On a spraying drone that is washed every day, the two front legs splay outward when it lands hard, and this part ties them together against a pull of about 450 N. Measured from the aircraft's middle plane at the tie's height, the axes of the 28.6 mm legs lie 195.4 mm to each side and lean inward by 7.7° toward the top; a clamp on each leg offers a level round eye of 22.5 mm, which ends 55 mm from the leg's axis and is crossed by an M4 bolt at 150.4 mm from the middle plane, both bolts running fore and aft and rising 10.6° toward the front. Production is 40,000 a year.

A straight pull between two round eyes asks for a plain tube. I take 6061-T6, 22.225 mm outside with a 1.5 mm wall, sawn to 358 mm, drilled and painted. It needs no tooling beyond a drill jig.

The length comes from the leaning legs. Each end stops 16.5 mm short of the leg's axis. The leg's radius takes 14.3 mm of that and its lean most of the rest, so about half a millimetre stays free at the upper edge.

The 4.5 mm cross holes are 301 mm apart and tilted to match the clamps' bolts. The pull makes only 450 / 84 mm² = 5 MPa at the holes. Bearing on the bolt is higher, at 450 / (2 × 4 × 1.5) = 38 MPa, and still low for this alloy.

The part in CadQuery (millimetres):

```python
"""Front brace."""

from math import cos, radians, sin
import cadquery as cq

CLEAR = {2: 2.4, 2.5: 2.9, 3: 3.4, 4: 4.5, 5: 5.5, 6: 6.6, 8: 8.4}
LEG_LEAN = 7.7
FOOT_X = 230
HOOP = [(-374, 436), (-432, 122), (-392, 0), (-281, 0), (-160, 85), (160, 85), (281, 0), (424, 0), (242, 542)]
BRACE_D = 22.225
BRACE_WALL = 1.5
BRACE_END = 16.5
BRACE_BOLT = 45
BRACE_H = {"front": 258, "rear": 222}

end = "front"

# Where a brace meets a leg
brace_x = FOOT_X - BRACE_H[end] * sin(radians(LEG_LEAN))
brace_half = brace_x - BRACE_END
bolt_x = brace_x - BRACE_BOLT

# The bolts run square to the brace and to the leaning leg
top, knee = HOOP[:2]
across = cq.Vector(0, (top[1] - knee[1]) * cos(radians(LEG_LEAN)), knee[0] - top[0])

brace_holes = (
    cq.Workplane(cq.Plane(origin=(0, 0, 0), xDir=(1, 0, 0), normal=across))
    .pushPoints([(bolt_x, 0), (-bolt_x, 0)])
    .circle(CLEAR[4] / 2)
    .extrude(BRACE_D, both=True)
)

result = (
    cq.Workplane("YZ")
    .circle(BRACE_D / 2)
    .circle(BRACE_D / 2 - BRACE_WALL)
    .extrude(brace_half, both=True)
    .cut(brace_holes)
)
```
